Side plate for a small rack drive. Pairs of plates enclose a sliding rack, 10.1 mm apart, and carry its pinions and rollers. 600 a year.

Datum: midway between the two pinion shafts; u toward the rack's back, v along the rack.

- Shaft bushes, 7.04 mm outside and 2.9 mm long, pressed in at (0, ±15).
- Roller axles with 3.97 mm pilots at (21.1, ±30.5).
- Spacers at (−21.5, ±31.5).
- M3 × 6 screws through the plate into axles and spacers need about 3 mm of thread there.
- M5 mounting screws at (−19, ±6).
- A 4.85 mm friction pad at (11.3, −10), with M2.5 screws 5.75 mm either side along v.

A plastic brake disc rubs round (0, 15), from 9.3 to 12.3 mm radius. Above it turns a 29 mm dial, which needs a fixed index on the +v side. A roller pair presses with up to 85 N.

The hole positions come from the drive, so the work lies in accuracy and surface. The outline is laser-cut from 3 mm 5052-H32. The holes are then drilled, reamed and tapped in one jig, so that both plates of a pair line up.

Three millimetres takes the 2.9 mm bush and leaves an M3 × 6 screw 3 mm of thread. The outline of 50 × 70 mm keeps 1.9 mm of metal outside the axle holes. These are reamed to 4 mm, because the pilots place the rollers.

The brake disc would wear bare aluminium, so the plate is hard anodised to 30 µm, with the fits masked.

A slit in the top edge is the dial's index. It is 2.2 mm wide and 7 mm deep and starts 13 mm from the shaft. That is 0.7 mm outside the brake track, and the slit shows beyond the dial's rim.

The model, in build123d:

```python
"""Winder plate."""

from build123d import *

CLEAR = {2.5: 2.9, 3: 3.4, 4: 4.5, 5: 5.5}
MODULE = 1
RACK_W = 10
RACK_BACK = 4
RACK_PITCH_LINE = RACK_W - RACK_BACK - MODULE
STRIP_T = 1
STRIP_SQUEEZE = 0.2
TEETH = 12
SHIFT = 0.3
PINION_R = MODULE * TEETH / 2
PLATE_W, PLATE_L, PLATE_T, PLATE_R = 50, 70, 3, 3
SHAFT_V = 15
SHAFT_HOLES = [(0, SHAFT_V), (0, -SHAFT_V)]
RACK_U = PINION_R + SHIFT * MODULE + RACK_PITCH_LINE
ROLLER_D = 10
ROLLER_U, ROLLER_V = RACK_U + RACK_BACK + STRIP_T - STRIP_SQUEEZE + ROLLER_D / 2, 30.5
SPACER_U = -21.5
SPACER_V = 31.5
SPACER_HOLE_D, AXLE_HOLE_D = 3.1, 4
SPACER_HOLES = [(SPACER_U, SPACER_V), (SPACER_U, -SPACER_V)]
AXLE_HOLES = [(ROLLER_U, ROLLER_V), (ROLLER_U, -ROLLER_V)]
MOUNT_U, MOUNT_V = -19, 6
MOUNT_HOLES = [(MOUNT_U, MOUNT_V), (MOUNT_U, -MOUNT_V)]
SLIT_W, SLIT_L, SLIT_R = 2.2, 7, 1
BUSH_SEAT_D = 7
LOCK_V, LOCK_SCREWS = -10, 11.5
LOCK_HOLES = [(RACK_U, LOCK_V + LOCK_SCREWS / 2), (RACK_U, LOCK_V - LOCK_SCREWS / 2)]
PAD_HOLE_D = 5


def plate_outline():
    """The slit in the plate's +v edge is the dial's index."""
    with BuildSketch() as outline:
        RectangleRounded(PLATE_W, PLATE_L, PLATE_R)
        with Locations((0, PLATE_L / 2)):
            SlotOverall(2 * SLIT_L, SLIT_W, rotation=90, mode=Mode.SUBTRACT)
        fillet(outline.vertices().group_by(Axis.Y)[-1].filter_by_position(Axis.X, -SLIT_W, SLIT_W), SLIT_R)
    return outline.sketch


def plate_holes():
    with BuildSketch() as holes:
        for d, places in ((SPACER_HOLE_D, SPACER_HOLES), (AXLE_HOLE_D, AXLE_HOLES), (BUSH_SEAT_D, SHAFT_HOLES), (CLEAR[5], MOUNT_HOLES),
                          (PAD_HOLE_D, [(RACK_U, LOCK_V)]), (2.5, LOCK_HOLES)):
            with Locations(*places):
                Circle(d / 2)
    return holes.sketch


with BuildPart() as plate:
    extrude(plate_outline(), PLATE_T)
    extrude(plate_holes(), PLATE_T, mode=Mode.SUBTRACT)

result = plate.part
```
